This cover closes a drone's rear arm from below. Datum: rotor axis, x outward, z up from the pod's underside; the ground is at z = -7.

- Arm: pod 19.5 mm across, beam 10.6 mm wide, 0.9 mm walls. Its lower edge is z = 0 to x = -9, then -1.5 at x = -50 and 3.2 at x = -53.8. The roof outboard of the gear is at z = 5.9; it covers the pod's foot, which runs out to x = 12.7 in a nose of 7.3 mm radius about (5.4, 0). Inboard of x = -54 the arm curves toward +y, to a pivot eye of 3.6 mm radius at (-69, 11.5). From x = -52 inboard this knuckle's walls are 1.4 mm, and 2.5 mm on the inside of the bend; the eye's boss is 8.2 mm across.
- Motor: 8 mm, x = -9.3 to -25.3, axis z = 5.6. Press it up into saddles at x = -10.3 and -21.3; let cooling air out.
- Shaft's bush: 3.9 mm, on a floor at z = 0.95. It brings down 5 N.
- Pinion: x = -8.3 to -5.8, radius 2.24. Gear above z = 5.7.
- Bosses for 1.4 mm screws: (10.3, 0) at z = 0.95, (-29.5, 0) at 1.5, (-8.3, ±5.7) at 4.
- Peg hole: 1.5 mm at (-55.3, 1.3), from z = 8.5.

One ABS moulding does all of this: a 0.95 mm plate that follows the arm's lower edge, with almost everything else standing on it and drawn straight up.

Two cross ribs under the saddles are hollowed to the motor's radius and stand 0.04 mm proud, so closing the cover squeezes the can in place. Side ribs 1 mm thick stiffen the plate, which six windows of 3.8 x 6 mm open for the air.

The bush sits in a socket with a light press of about 0.04 mm. The press only centres it; the floor takes the 5 N, and the screws hang the floor on the arm. Pushes from below go through two ears 4 mm high and two struts that reach the roof near x = 8.4.

A peg locates the far end. Under the rotor a rounded pip reaches z = -5.6. It is clear of level ground by 1.4 mm and touches before the plate does in a tilted landing.

The part in build123d (millimetres):

```python
"""Rear cover A."""

from functools import cache
from math import acos, atan2, cos, degrees, radians, sin, tan
from build123d import *

ARM_WALL = 0.9
KNUCKLE_WALL = 1.4
TRIM_WALL = 1
FINE_DRAFT = 0.6  # posts, ribs, bores and arms
PLAY = 0.1  # between mouldings that only lie together
RUN = 0.2  # between mouldings that move
PRESS = 0.04  # interference of a press fit, on the diameter
FAR = 160  # reach of a cut that passes right through
FRONT_POD_Z = 31.8
SMALL_SCREW = 1.4
CLEAR = 0.2
ARM_HALF, KNUCKLE_X, PIVOT, EYE_R = 5.3, -54, (-69, 11.5), 3.6
KNUCKLE_Z = (3.2, 11.9)
ARM_KEEL = ((-9, 0), (-50, -1.5), (-53.8, KNUCKLE_Z[0]))
POD_R = 9.75
SKIRT_X, SKIRT_R, SKIRT_H = 5.4, 7.3, 6.8
EAR_AT = (-8.3, 5.7)
EAR_D = 4
EAR_H = 4
EAR_SEAT = 0.8
VENT_X = -12
VENT_PITCH = 3.7
PEG_AT, PEG_D, PEG_SEAT = (-55.3, 1.3), 1.5, 8.5
LEG_X, LEG_ROOT, LEG_TIP, LEG_R = 5.6, (6.6, 8.6), (4.3, 5.3), 1.6
PIP_D, PIP_H = 3.4, 5.6
COVER_T, COVER_SCREWS = 0.95, (10.3, -29.5)
COVER_RIB_X, COVER_RIB_Y, COVER_RIB_H = (-27.6, 8.4), 3.2, (2.9, 5)  # high beside the motor and in the pod
COVER_WINDOW, COVER_WINDOW_XS = (3.8, 6), (-13.4, -18.4, -24.2, -35, -40, -45)  # the rotor's wash enters by the vents, cools the motor and leaves here
STRUT_D, STRUT_AT = 1.8, (8.4, 4.1)
THICK_FROM, CROOK_WALL, EYE_BOSS_D = -52, 2.5, 8.2  # the knuckle's walls are thickest in its crook and round the eye
MOTOR_D = 8
MOTOR_L = 16
MOTOR_X = -9.3
MOTOR_Z = 5.6
MOTOR_NIP, CRADLE_H = 0.04, 4.2  # the cover's cradles squeeze the can into the arm's saddles
STEP_D = 3.9
OUTER_R = ((PIVOT[0] - KNUCKLE_X) ** 2 + (PIVOT[1] + ARM_HALF) ** 2 - EYE_R**2) / (2 * (PIVOT[1] + ARM_HALF - EYE_R))
INNER_R = ((PIVOT[0] - KNUCKLE_X) ** 2 + (PIVOT[1] - ARM_HALF) ** 2 - EYE_R**2) / (2 * (PIVOT[1] - ARM_HALF + EYE_R))
OUTER_CENTRE, INNER_CENTRE = (KNUCKLE_X, OUTER_R - ARM_HALF), (KNUCKLE_X, INNER_R + ARM_HALF)


def lean(height, draft=FINE_DRAFT):
    return height * tan(radians(draft))


def polar(centre, radius, angle):
    return centre[0] + radius * cos(radians(angle)), centre[1] + radius * sin(radians(angle))


def bearing(start, end):
    return degrees(atan2(end[1] - start[1], end[0] - start[0]))


def inward(outline, by):
    """An anticlockwise outline with its sides moved in, all by one size or each by its own."""
    sizes = by if isinstance(by, list) else [by] * len(outline)
    normals = [polar((0, 0), 1, bearing(a, b) + 90) for a, b in zip(outline, [*outline[1:], outline[0]])]
    corners = []
    for k, (x, y) in enumerate(outline):
        (ax, ay), (bx, by_), a, b = normals[k - 1], normals[k], sizes[k - 1], sizes[k]
        cross = ax * by_ - ay * bx
        corners.append((x + (a * by_ - b * ay) / cross, y + (b * ax - a * bx) / cross))
    return corners


def stack(*levels, radius=0, plane=Plane.XY):
    """A ruled solid through outlines, each given as (height, corners)."""
    with BuildPart() as solid:
        for height, outline in levels:
            with BuildSketch(plane.offset(height)) as section:
                Polygon(*outline, align=None)
                if radius:
                    fillet(section.vertices(), radius)
        loft(ruled=True)
    return solid.part


def drafted(outline, z0, z1, true_at, draft=FINE_DRAFT, inset=0, radius=0, plane=Plane.XY):
    """A prism that has its outline at one height and narrows upward (downward with a negative draft)."""
    return stack(*((z, inward(outline, inset + lean(z - true_at, draft))) for z in (z0, z1)), radius=radius, plane=plane)


def rectangle(x0, x1, y0, y1):
    return [(x0, y0), (x1, y0), (x1, y1), (x0, y1)]


def rib(x0, x1, y0, y1, root, tip):
    """A rib with these sizes at its tip, thicker toward its root."""
    return drafted(rectangle(x0, x1, y0, y1), root, tip, tip, FINE_DRAFT if tip > root else -FINE_DRAFT)


def post(at, root, tip, diameter):
    """A round post, or the core pin of a hole, with this diameter at its tip."""
    radii = diameter / 2 + lean(abs(tip - root)), diameter / 2
    way = Plane((*at, root), z_dir=(0, 0, tip - root))
    return Solid.make_cone(*radii, abs(tip - root), way)


def rod(at, z0, z1, diameter):
    return Solid.make_cylinder(diameter / 2, z1 - z0, Plane((*at, z0)))


def brick(x0, x1, y0, y1, z0, z1):
    return Solid.make_box(x1 - x0, y1 - y0, z1 - z0, Plane((x0, y0, z0)))


def across(profile, plane=Plane.YZ, half=FAR):
    """A side view drawn out to both sides."""
    with BuildPart() as solid:
        with BuildSketch(plane):
            Polygon(*profile, align=None)
        extrude(amount=half, both=True)
    return solid.part


@cache
def arm_outline(inset, draft=FINE_DRAFT):
    """The plan of beam, knuckle and eye, drawn up with its draft."""
    to_outer, to_inner = bearing(OUTER_CENTRE, PIVOT), bearing(PIVOT, INNER_CENTRE)
    with BuildPart() as form:
        for z in (-3, 16):
            size = inset + lean(z, draft)
            half, eye = ARM_HALF - size, EYE_R - size
            with BuildSketch(Plane.XY.offset(z)):
                with BuildLine():
                    Polyline((KNUCKLE_X, -half), (-2, -half), (-2, half), (KNUCKLE_X, half))
                    RadiusArc((KNUCKLE_X, half), polar(PIVOT, eye, to_inner), INNER_R + size)
                    ThreePointArc(polar(PIVOT, eye, to_inner), polar(PIVOT, eye, 90), polar(PIVOT, eye, to_outer))
                    RadiusArc(polar(PIVOT, eye, to_outer), (KNUCKLE_X, -half), size - OUTER_R)
                make_face()
        loft(ruled=True)
    return form.part


@cache
def under_arm(rise):
    """All that lies under the arm's keel line, raised by a wall."""
    profile = [(-FAR, -FAR), (FAR, -FAR), (FAR, 0), *ARM_KEEL, (-FAR, KNUCKLE_Z[0])]
    return across(inward(profile, -rise), Plane.XZ)


@cache
def skirt_form(inset, draft=FINE_DRAFT):
    big = POD_R - 0.15
    angle = degrees(acos((big - SKIRT_R) / SKIRT_X))
    with BuildPart() as form:
        for z in (-2, SKIRT_H - inset):
            size = inset + lean(z, draft)
            nose = [polar((SKIRT_X, 0), SKIRT_R - size, a) for a in (-angle, 0, angle)]
            flank = [polar((0, 0), big - size, a) for a in (angle, -angle)]
            with BuildSketch(Plane.XY.offset(z)):
                with BuildLine():
                    ThreePointArc(*nose)
                    Polyline(nose[2], *flank, nose[0])
                make_face()
        loft(ruled=True)
    return form.part


def knuckle_pads(grow=0):
    return [post(INNER_CENTRE, 16, 0, 2 * (INNER_R + CROOK_WALL + grow)), post(PIVOT, 16, 0, EYE_BOSS_D + 2 * grow)]


def ears():
    return [(EAR_AT[0], side * EAR_AT[1]) for side in (1, -1)]


def motor_seat(rise=0):
    return Solid.make_cylinder(MOTOR_D / 2, MOTOR_L + 2 * RUN, Plane((MOTOR_X + RUN, 0, MOTOR_Z + rise), z_dir=(-1, 0, 0)))


def saddles():
    return [VENT_X - k * VENT_PITCH for k in (-0.45, 2.5)]


def cover_z(x):
    """Height of the cover's underside along the beam."""
    (x0, z0), (x1, z1) = ARM_KEEL[:2]
    return z0 + (z1 - z0) * max((x - x0) / (x1 - x0), 0)


def cover_screws():
    """Each cover screw: its place, and the heights of its head's seat and of its boss's foot."""
    tip, beam = COVER_SCREWS
    return [((tip, 0), 0, COVER_T), ((beam, 0), cover_z(beam) + 1.3, cover_z(beam) + 1.3 + COVER_T), *((at, EAR_SEAT, EAR_H) for at in ears())]


def leg_form(inset):
    sizes = ((inset - FRONT_POD_Z, LEG_TIP), (ARM_WALL / 2 + inset, LEG_ROOT))
    corners = lambda x, y: inward(rectangle(LEG_X - x / 2, LEG_X + x / 2, -y / 2, y / 2), inset)
    return stack(*((z, corners(*size)) for z, size in sizes), radius=LEG_R - inset)


def cover_counterbores():
    return [post(at, -5, seat, 2 * SMALL_SCREW) for at, seat, _ in cover_screws()[1:]]


@cache
def arm_cover(front):
    """The ribbed plate that closes arm A from below, with the motor's cradles, the step bush's seat and a leg or a pip.

    Its two ears and two struts bear on the arm, and carry the leg's load into the pod.
    """
    size = ARM_WALL + PLAY + 0.05
    beam, _, beam_foot = cover_screws()[1]
    inner, outer, stop = COVER_RIB_Y, COVER_RIB_Y + TRIM_WALL, MOTOR_X + RUN
    (rear, fore), (low, high) = COVER_RIB_X, COVER_RIB_H
    with BuildPart() as cover:
        add([rod((0, 0), -3, 5, 2 * (POD_R - size)), skirt_form(size, 0), arm_outline(size, 0)])
        add(under_arm(COVER_T), mode=Mode.INTERSECT)
        add([brick(-FAR, THICK_FROM + RUN, -20, 20, -3, 9) - arm_outline(size + KNUCKLE_WALL - ARM_WALL, 0), *knuckle_pads(PLAY)], mode=Mode.SUBTRACT)
        add([post(beam, -1, beam_foot, 4.7), *(post(at, -1, EAR_H, EAR_D) for at in ears())])
        for ys in ((inner, outer), (-outer, -inner)):
            add([rib(rear, stop, *ys, -1, low), rib(stop, fore, *ys, -1, high)])
        add([rib(x, x + ARM_WALL, -inner - PLAY, inner + PLAY, -1, low) for x in (rear, stop)])  # the second stops the motor
        add([rib(x - ARM_WALL / 2, x + ARM_WALL / 2, -outer, outer, -1, CRADLE_H) for x in saddles()])
        add([post((0, 0), 0, high, STEP_D + 2 * COVER_T), rib(-COVER_T, COVER_T, -inner - PLAY, inner + PLAY, 0, high)])
        add([post((STRUT_AT[0], side * STRUT_AT[1]), 0.5, SKIRT_H - ARM_WALL - PLAY / 2, STRUT_D) for side in (1, -1)])
        add([post(PEG_AT, KNUCKLE_Z[0] + 0.5, PEG_SEAT, 2.4), post(PEG_AT, PEG_SEAT, KNUCKLE_Z[1] - 0.5, PEG_D - 0.1)])
        add([under_arm(0), motor_seat(MOTOR_NIP)], mode=Mode.SUBTRACT)
        if front:
            add(leg_form(0))
            fillet(cover.edges().group_by(Axis.Z)[0], 0.6)
            add(leg_form(ARM_WALL + PLAY / 2), mode=Mode.SUBTRACT)
        else:
            add(post((0, 0), 0.3, -PIP_H, PIP_D))
            fillet(cover.edges().group_by(Axis.Z)[0], 0.8)
        add([post((0, 0), high, COVER_T, STEP_D - PRESS - lean(high - COVER_T)), *cover_counterbores()], mode=Mode.SUBTRACT)
        add([rod(at, -0.5, foot, SMALL_SCREW + CLEAR) for at, _, foot in cover_screws()], mode=Mode.SUBTRACT)
        with BuildSketch(Plane.XY.offset(-2)):
            with Locations(*((x, 0) for x in COVER_WINDOW_XS)):
                RectangleRounded(*COVER_WINDOW, 0.6)
        extrude(amount=3.2, mode=Mode.SUBTRACT)
    return cover.part


result = arm_cover(False)
```
